This part carries an inspection camera on a robot's tool face and shields its sides. From the centre of that face, x runs toward the camera's plugs, y across, and depth away from the robot (mm).

1. Tool face: four M6 threads on a 25 mm radius at 45° to x; a 6 mm pin at x 25.
2. Camera body: x -60 to 76, y ±39, down to depth 68, on 5 mm feet. Threads: M6 at (-50, ±24), M5 at (52, ±24), M4 at (-36, ±34).
3. Ring light: 102 mm across, x -60 to -81, axis at depth 46, so it rises 5 mm past the tool face.
4. A cable mount's 14 x 10 mm foot is bonded to one side at x 40, depth 17.
5. Sideways brush at the deepest point: 30 N.
6. The camera's sides stay in reach.
7. Splashes; nothing may flake onto vehicles. 4,000 a year.

One sheet can be both mounting plate and shield: a 148 mm square back between tool face and camera, with both sides bent down. It is 304 stainless, 3.04 mm thick, which needs no paint that could flake.

The ring light rises through the plane of the back, so a notch 15 mm deep and 64 mm wide lets it pass. Without the notch the two would collide.

Each side is a strip down to depth 28, which gives the cable mount a flat seat, with two 14 mm arms. The arm by the ring light goes to depth 110, past the light's 97. The other goes to 75, past the body's 68. Between them the camera stays in reach.

At 30 N the long arm sees 30 x 82 / 21.6 mm³ = 114 MPa. It bends for good at about 55 N, the price of an open side. The back's 16 mm corner radii run on through the bends into the 128 mm wide sides.

CAD program (build123d, mm):

```python
"""Camera guard. The origin is the centre of the tool face; z points into the robot, so depth is -z."""

from math import acos, asin, cos, radians, sin
from build123d import *

CLEARANCE = {2: 2.4, 2.5: 2.9, 3: 3.4, 4: 4.5, 5: 5.5, 6: 6.6, 8: 8.5, 12: 13.5}
ISO_CIRCLE = 25
ISO_ANGLES = (45, 135, 225, 315)
SHEET_T, SHEET_BEND = 3.04, 4
GUARD_W, GUARD_CORNER, GUARD_NOTCH, GUARD_K = 148, 16, (15, 64), 0.43
GUARD_SIDE, GUARD_SPINE, GUARD_ARM, GUARD_ARMS = 128, 28, 14, (110, 75)
CAMERA_BOLTS, CAMERA_SCREWS, CAMERA_STAYS = [(-50, -24), (-50, 24)], [(52, -24), (52, 24)], [(-36, -34), (-36, 34)]


def half_section(*corners):
    """A face in the XZ plane. A corner is (r, z), with r along x; a third number chamfers it, or rounds it if negative."""
    with BuildSketch() as sketch:
        with BuildLine():
            Polyline(*[corner[:2] for corner in corners], close=True)
        make_face()
        for r, z, size in (corner for corner in corners if len(corner) == 3):
            vertex = sketch.vertices().sort_by_distance((r, z, 0))[0]
            if size > 0:
                chamfer(vertex, size)
            else:
                fillet(vertex, -size)
    return Plane.XZ * sketch.face()


def polar(r, angle):
    return r * cos(radians(angle)), r * sin(radians(angle))


def guard_side_outline():
    """A side of the guard, (x, depth), with an arm at each end of the camera's window."""
    x, top, low = GUARD_SIDE / 2, *GUARD_ARMS
    return [(-x, top, -4), (GUARD_ARM - x, top, -4), (GUARD_ARM - x, GUARD_SPINE, -5), (x - GUARD_ARM, GUARD_SPINE, -5), (x - GUARD_ARM, low, -4), (x, low, -4)]


GUARD_FLAT = GUARD_W / 2 - SHEET_BEND - SHEET_T  # where the bends begin
GUARD_BEND = radians(90) * (SHEET_BEND + GUARD_K * SHEET_T)  # a bend's width in the blank
GUARD_RUN = GUARD_CORNER * sin(acos(1 - (GUARD_W - GUARD_SIDE) / 2 / GUARD_CORNER))  # a corner's arc starts so far ahead of the bend's end, and meets the side there


def guard_middle():
    """The back with its notch and holes, and both bends laid flat."""
    with BuildSketch() as sketch:
        RectangleRounded(GUARD_W, 2 * (GUARD_FLAT + GUARD_BEND - GUARD_RUN + GUARD_CORNER), GUARD_CORNER)
        with Locations((-GUARD_W / 2, 0)):
            RectangleRounded(2 * GUARD_NOTCH[0], GUARD_NOTCH[1], 5, mode=Mode.SUBTRACT)
        with Locations(*[polar(ISO_CIRCLE, angle) for angle in ISO_ANGLES], *CAMERA_BOLTS):
            Circle(CLEARANCE[6] / 2, mode=Mode.SUBTRACT)
        with Locations(*CAMERA_SCREWS):
            Circle(CLEARANCE[5] / 2, mode=Mode.SUBTRACT)
        with Locations(*CAMERA_STAYS):
            Circle(CLEARANCE[4] / 2, mode=Mode.SUBTRACT)
        with Locations((ISO_CIRCLE, 0)):
            Circle(3.15, mode=Mode.SUBTRACT)
    return sketch.face()


outside = SHEET_BEND + SHEET_T
with BuildPart() as guard:
    with BuildSketch(Plane.XZ.offset(-GUARD_FLAT)):
        Rectangle(GUARD_W, SHEET_T, align=(Align.CENTER, Align.MAX))
    revolve(axis=Axis((0, GUARD_FLAT, -outside), (-1, 0, 0)), revolution_arc=90)
    for angle in range(0, 91, 10):  # the back's round corners run on through the bend
        drop = GUARD_CORNER * (1 - cos(asin((GUARD_RUN - GUARD_BEND * angle / 90) / GUARD_CORNER)))
        with BuildSketch(Pos(0, GUARD_FLAT, -outside) * Rot(angle, 0, 0)):
            with Locations((0, SHEET_BEND + SHEET_T / 2)):
                Rectangle(GUARD_W - 2 * drop, 1.5 * SHEET_T)
    loft(mode=Mode.INTERSECT)
    side = half_section((-GUARD_SIDE / 2, -outside), *[(x, -depth, r) for x, depth, r in guard_side_outline()], (GUARD_SIDE / 2, -outside))
    extrude(Pos(0, GUARD_W / 2, 0) * side, amount=SHEET_T, dir=(0, -1, 0))
    mirror(about=Plane.XZ)
    with BuildSketch():
        add(guard_middle())
        Rectangle(GUARD_W, 2 * GUARD_FLAT, mode=Mode.INTERSECT)
    extrude(amount=-SHEET_T)

result = guard.part
```
